A robot's track is driven by a pair of toothed discs on a common hub. This is the disc nearer the motor. Sizes are in mm.

- Track: round hinge bars of 1.6 radius, 7.8 apart. One turn must feed 20 of them.
- The open strip for the teeth is 3.2 wide, measured from the track's edge. This disc's near face runs 0.5 inside that edge.
- The partner disc has the same tooth form, and its teeth pass under a bar 3.1 beyond the hinge line.
- Hub: 12 in diameter with two flats 10 apart, which turn the disc.
- Three M3 spacers join the pair on a 10.5 radius, 120° apart, the first square to a flat. The teeth of both discs must be easy to line up.
- Pull: 28 N in either direction, at worst all on this disc. The track must not climb off.
- Dry indoor use, with grit from floors.
- 8,000 a year, plus as many partners.

Two discs with one tooth form make 16,000 blanks a year, so a stamping tool is worth it. The sheet is 2 mm 5052-H32, which leaves 0.7 mm beside the teeth in the 3.2 mm strip. The disc is tumbled and anodised.

Twenty bars at 7.8 mm lie on a radius of 3.9 / sin 9° = 24.93 mm. Each gap has a round seat of 2.5 mm radius, with its floor 0.05 mm below the bar. The flanks start at 10° from radial, so the pull hardly lifts the track, then curve away to tips 1.2 mm wide.

The outside diameter is 55 mm. Midway between two bars the tips stand 2.9 mm above the hinge line, which passes under the partner's bar at 3.1 mm. A tooth is about 3 mm wide at the hinge circle, and 28 N bends it at only about 15 MPa.

The centre hole follows the hub's flats with 0.2 mm of play. A 2.5 mm hole lines the pair up, and three windows save about 2 g.

CAD program (FreeCAD, mm):

```python
"""Inner toothed disc."""

import math
import FreeCAD as App
import Part
from FreeCAD import Vector

SHEET = 2
M3_CLEAR = 3.4
PITCH = 7.8
KNUCKLE_R = 1.6
WINDOW_R, WINDOW_ANGLE, WINDOW_FILLET = (11, 18.5), 70, 1
MARK_D, MARK_R = 2.5, 16.5
TEETH = 20
SPROCKET_D = 55
SPROCKET_BOLT_R = 10.5
PITCH_R = PITCH / 2 / math.sin(math.pi / TEETH)
SEAT_R, SEAT_PLAY, FLANK_ANGLE, TIP_LAND = 2.5, 0.05, 10, 1.2
KEYHOLE_PLAY = 0.2
HUB_D = 12
HUB_AF = 10

ORIGIN = Vector(0, 0, 0)
Z = Vector(0, 0, 1)


def polar(radius, degrees):
    return Vector(radius * math.cos(math.radians(degrees)), radius * math.sin(math.radians(degrees)), 0)


def disc_openings(bolt_r):
    """Three windows, three screw holes and the hole that lines up a pair of discs."""
    inner, outer = WINDOW_R
    start, end = 60 - WINDOW_ANGLE / 2, 60 + WINDOW_ANGLE / 2
    outline = Part.Wire([
        Part.LineSegment(polar(inner, start), polar(outer, start)).toShape(),
        Part.Arc(polar(outer, start), polar(outer, 60), polar(outer, end)).toShape(),
        Part.LineSegment(polar(outer, end), polar(inner, end)).toShape(),
        Part.Arc(polar(inner, end), polar(inner, 60), polar(inner, start)).toShape(),
    ])
    window = Part.Face(outline).extrude(Vector(0, 0, SHEET))
    corners = [e for e in window.Edges if abs(e.CenterOfMass.z - SHEET / 2) < 1e-6]
    window = window.makeFillet(WINDOW_FILLET, corners)

    openings = [Part.makeCylinder(MARK_D / 2, SHEET, Vector(MARK_R, 0, 0))]
    for angle in (0, 120, 240):
        openings.append(window.rotated(ORIGIN, Z, angle))
        openings.append(Part.makeCylinder(M3_CLEAR / 2, SHEET, polar(bolt_r, angle)))
    return openings


def toothed_face():
    """Each gap is a round seat for a knuckle. Its flanks start steep, so that the pull doesn't lift the track, and curve away to the tips."""
    seat = PITCH_R - KNUCKLE_R - SEAT_PLAY + SEAT_R
    heel = Vector(seat, 0, 0) + polar(SEAT_R, 90 + FLANK_ANGLE)
    tip_angle = 180 / TEETH - math.degrees(TIP_LAND / SPROCKET_D)
    tip = polar(SPROCKET_D / 2, tip_angle)

    # The flank is an arc that leaves the heel at FLANK_ANGLE
    normal = polar(1, 90 + FLANK_ANGLE)
    chord = tip - heel
    radius = chord.dot(chord) / (2 * chord.dot(normal))
    centre = heel + normal * radius
    middle = centre + (heel + chord * 0.5 - centre).normalize() * radius

    low_heel, low_middle, low_tip = [Vector(p.x, -p.y, 0) for p in (heel, middle, tip)]
    next_tip = polar(SPROCKET_D / 2, 360 / TEETH - tip_angle)
    tooth = [
        Part.Arc(low_tip, low_middle, low_heel).toShape(),
        Part.Arc(low_heel, Vector(seat - SEAT_R, 0, 0), heel).toShape(),
        Part.Arc(heel, middle, tip).toShape(),
        Part.Arc(tip, polar(SPROCKET_D / 2, 180 / TEETH), next_tip).toShape(),
    ]
    edges = [e.rotated(ORIGIN, Z, i * 360 / TEETH) for i in range(TEETH) for e in tooth]
    return Part.Face(Part.Wire(edges))


keyhole_af = HUB_AF + KEYHOLE_PLAY
keyhole = Part.makeCylinder((HUB_D + KEYHOLE_PLAY) / 2, SHEET).common(
    Part.makeBox(keyhole_af, 2 * HUB_D, SHEET, Vector(-keyhole_af / 2, -HUB_D, 0))
)
disc = toothed_face().extrude(Vector(0, 0, SHEET))
disc = disc.cut(disc_openings(SPROCKET_BOLT_R) + [keyhole])

result = disc
Part.show(result)
```
